Behind the touchscreen of a delivery robot this cover hides a steel bracket and the leads. The glass slopes 25.5° from level. Measured along and square to the glass from the middle of its lower edge, the screen's frame is 296 mm wide, with a 2.5 mm wall, and ends 171 mm up. Its rear rim runs straight from 28 mm behind the glass, 7 mm below the edge, to 9 mm behind it, 180 mm up. The frame's screw bosses, with 2.8 mm cores, stand 122 mm either side, 88 and 145 mm up, with their tips 14 mm behind the glass. The head stands on a level roof 20.5 mm below the glass's lower edge. Two M4 screws come up through the roof into the bracket, 40 mm either side and 60.5 mm rearward; leads pass a 22 mm hole 88 mm right, 66.5 mm rearward. The bracket carries the screen. 1,000 a year.

As the bracket takes the load, this need only be a closed, wipeable shell: ABS, injection moulded, with a 2.5 mm wall.

Between a sloping frame and a level roof it becomes a wedge, deepest at its heel, 56 mm behind the glass. I cut its toe off where it is only about 5 mm deep. That leaves some 58 mm of floor on the roof, clamped under the bracket by the two M4 screws.

The flanks lean in by only 3°, from 148 mm either side at the rim's upper end; that still frees the mould. At 16° they would miss the frame's wall from the toe to some 127 mm up and leave a slit on each side, 3.3 mm wide at the toe. At 3° they stand 147.1 mm either side at the toe, 1.3 mm beyond the wall's inner face, and meet the wall all the way up. Just ahead of the cut toe the shell is still open on each side, about 5 mm high at the cut, because in the model the frame's rim still runs clear of the roof there; the frame's side walls must reach down to the roof. The floor's holes run in the mould's opening direction, not square to the floor, and need no slides; at 7 mm they still pass the M4 screws.

Four wells, 9 mm wide at the bottom, reach up to 35 mm in to the frame's bosses, so short 3.5 mm screws hold the cover.

CAD program (build123d, mm):

```python
"""Head back. The origin is the middle of the glass's lower edge, with y up the glass and z out of it.

PLINTH_Z, HEAD_Y, HEAD_Z, HEAD_FOOT_SCREWS and HEAD_LEAD are measured level and upright from the robot's own origin; HEAD links the two.
"""

from functools import cache
from math import atan2, cos, radians, tan
from build123d import *

SIDES = (1, -1)
THIN_WALL = 2.5
DRAFT = 1
ROOT_R = 0.8
PLINTH_Z = 927
HEAD_Y, HEAD_Z, HEAD_TILT = -211.5, 947.5, 25.5
HEAD_W = 148
HEAD_TOP = 171
HEAD_RIM = [(180, -9), (-7, -28), (-43, -32.5), (-47, -38.5), (-70, -38.5)]
HEAD_BOSS_X = 122
HEAD_WELL_Y = (88, 145)
HEAD_BOSS_Z = -14
HEAD_FOOT_SCREWS, HEAD_LEAD = [(s * 40, -151) for s in SIDES], (88, -145)
HEAD = Location((0, HEAD_Y, HEAD_Z), (HEAD_TILT, 0, 0))
UP = (0, 0, 1)


def level(z):
    return Plane.XY.offset(z)


def side_plane(x):
    return Plane.YZ.offset(x)


def front_plane(y):
    return Plane.XZ.offset(-y)


def slope(angle):
    return tan(radians(angle))


def oblong(u0, u1, v0, v1, r=0):
    return [(u0, v0, r), (u1, v0, r), (u1, v1, r), (u0, v1, r)]


def outline(corners, inset=0):
    """The face inside rounded corners, with every side moved in by inset."""
    points, runs = [Vector(u, v) for u, v, _ in corners], []
    for k, point in enumerate(points):
        come, go = (point - points[k - 1]).normalized(), (points[(k + 1) % len(points)] - point).normalized()
        turn = atan2(come.cross(go).Z, come.dot(go))
        point = point + Vector(UP).cross(come + go) * (inset / (1 + come.dot(go)))
        r = corners[k][2] and max(corners[k][2] - (inset if turn > 0 else -inset), 0.5)
        leg = r * abs(tan(turn / 2))
        runs.append((point - come * leg, point + (go - come).normalized() * r * (1 / cos(turn / 2) - 1), point + go * leg, r))
    edges = []
    for k, (start, middle, end, r) in enumerate(runs):
        if (start - runs[k - 1][2]).length > 1e-5:
            edges.append(Edge.make_line(runs[k - 1][2], start))
        if r:
            edges.append(Edge.make_three_point_arc(start, middle, end))
    return Face(Wire(edges))


def pad(corners, plane, depth, draft=0, inset=0):
    """An outline extruded from a plane; with draft it narrows on its way."""
    with BuildPart() as part:
        if draft:
            loft([plane * outline(corners, inset), plane.offset(depth) * outline(corners, inset + abs(depth) * slope(draft))], ruled=True)
        else:
            extrude(plane * outline(corners, inset), depth, dir=plane.z_dir)
    return part.part


def pins(plane, places, d, depth, draft=0):
    """Round bosses or holes from a plane; with draft they widen on their way."""
    way, far = plane.z_dir * (1 if depth > 0 else -1), d / 2 + abs(depth) * slope(draft)
    seats = [Plane(plane.from_local_coords(place), z_dir=way) for place in places]
    return [Solid.make_cone(d / 2, far, abs(depth), seat) if draft else Solid.make_cylinder(d / 2, abs(depth), seat) for seat in seats]


def drill(plane, places, d, depth):
    add(pins(plane, places, d, depth), mode=Mode.SUBTRACT)


def creases(part, angle=20):
    """The edges at which two faces meet at more than this angle."""
    sides = {}
    for face in part.faces():
        for edge in face.edges():
            sides.setdefault(edge, []).append(face.normal_at(edge @ 0.5))
    return [edge for edge, normals in sides.items() if normals[0].get_angle(normals[-1]) > angle]


def inside_corners(part):
    """The creases at which each face looks toward the other."""
    def hollow(edge):
        one, other = [face.normal_at(edge @ 0.5) for face in faces if edge in faces[face]]
        return part.part.is_inside(edge @ 0.5 + (one - other).normalized() * 0.2)

    faces = {face: set(face.edges()) for face in part.faces()}
    return ShapeList(edge for edge in creases(part) if hollow(edge))


def below_bezel(drop=0):
    return pad([(y, z - drop, 0) for y, z in [(260, HEAD_RIM[0][1]), *HEAD_RIM[:-1], (-150, HEAD_RIM[-1][1]), (-150, -150), (260, -150)]], side_plane(-250),
               500)


def in_head(x, y, z):
    return (HEAD.inverse() * Pos(x, y, z)).position


HEAD_WELLS = [(s * HEAD_BOSS_X, y) for s in SIDES for y in HEAD_WELL_Y]


def head_wells(inset):
    return pins(level(HEAD_BOSS_Z - THIN_WALL + inset), HEAD_WELLS, 9 + 1.6 * inset, -50, DRAFT)


@cache
def head_back_body(inset):
    toe, heel = in_head(0, -215, PLINTH_Z), in_head(0, -122, PLINTH_Z)
    profile = [(toe.Y, toe.Z, 0), (heel.Y, heel.Z, 8), (HEAD_TOP - 2, -24, 8), (HEAD_TOP + 1, 0, 0), (toe.Y, 0, 0)]
    section = [(3.2 - HEAD_W, -70, 0), (HEAD_W - 3.2, -70, 0), (HEAD_W + 0.7, 5, 0), (-HEAD_W - 0.7, 5, 0)]  # leans 3 degrees, to meet the frame's wall
    with BuildPart() as part:
        add(pad(profile, side_plane(-200), 400, inset=inset))
        add(pad(section, front_plane(200), 250, inset=inset), mode=Mode.INTERSECT)
        flanks = [face for face in part.faces() if abs(face.normal_at().X) > 0.9]
        fillet([edge for face in flanks for edge in face.edges() if edge.center().Z < -8 and edge.center().Y > 0], 5 - inset)
        add(head_wells(inset), mode=Mode.SUBTRACT)
    return part.part


def head_back_openings():
    holes = [(place, 7) for place in HEAD_FOOT_SCREWS] + [(HEAD_LEAD, 22)]
    return [pins(Plane(in_head(*place, PLINTH_Z + 1)).offset(10), [(0, 0)], d - 1, -30, 3)[0] for place, d in holes]


def head_back_toe():
    return pad(oblong(-200, 200, -50, 16.5), level(0), -80)


with BuildPart() as part:
    add(head_back_body(0))
    add(below_bezel() + pins(level(HEAD_BOSS_Z), HEAD_WELLS, 20, -30), mode=Mode.INTERSECT)
    add([head_back_body(THIN_WALL), head_back_toe(), *head_back_openings()], mode=Mode.SUBTRACT)
    fillet(inside_corners(part), ROOT_R)
    drill(level(HEAD_BOSS_Z), HEAD_WELLS, 3.9, -THIN_WALL)

result = part.part
```
